A plastic side skirt on our robot is held along its top edge only, and its lower half would flap. We want a support between the chassis wall and the skirt, one on each side of the robot: 200 a year.

The wall's outer face and the skirt's inner face are parallel, 95 mm apart. The wall is 4 mm thick and the skirt 5 mm. Both have a 5.5 mm hole on the same axis, and both can be reached with a key from their far side. A motor cable, 9 mm thick, crosses 18 mm from that axis, centre to centre.

Count on a knee pushing inward with 200 N, or 50 N across the skirt's end. Water and dirt get in here.

Nothing here needs more than a straight round bar. It is sawn from 14 mm bright 6061, then faced at both ends to 95 mm, chamfered by 0.5 mm and tapped. Black anodising protects it from spray.

The 50 N across the end gives 50 × 95 = 4.8 N m at the wall, or 18 MPa in the bar. The joint decides the diameter more than the bar does: a 14 mm foot clamped with 4 kN stays closed up to about 8 N m. The 200 N inward is negligible. The cable still has 6.5 mm of clearance.

Both ends have an M5 thread 12 mm deep. An M5 × 14 screw then engages 10 mm through the wall and 9 mm through the skirt, without reaching the bottom.

The part in CadQuery (millimetres):

```python
"""Skirt post."""

import cadquery as cq

PITCH = {3: 0.5, 4: 0.7, 5: 0.8, 6: 1, 8: 1.25}
TAP_DRILL = {3: 2.5, 4: 3.3, 5: 4.2, 6: 5, 8: 6.8}
TRAY_Y = 150
DECK_Y = 245


def tapped(part, face, size, depth):
    """Blind thread in the middle of a face; the drill goes three pitches further."""
    part = part.faces(face).workplane(origin=(0, 0, 0)).hole(size, depth)
    return part.faces(face).workplane(origin=(0, 0, 0)).hole(TAP_DRILL[size], depth + 3 * PITCH[size])


def threaded_post(d, length, size, depth):
    part = cq.Workplane("XY").circle(d / 2).extrude(length).faces("<Z or >Z").edges().chamfer(0.5)
    part = tapped(part, "<Z", size, depth)
    return tapped(part, ">Z", size, depth)


def make_skirt_post():
    return threaded_post(14, DECK_Y - TRAY_Y, 5, 12)


result = make_skirt_post()
```
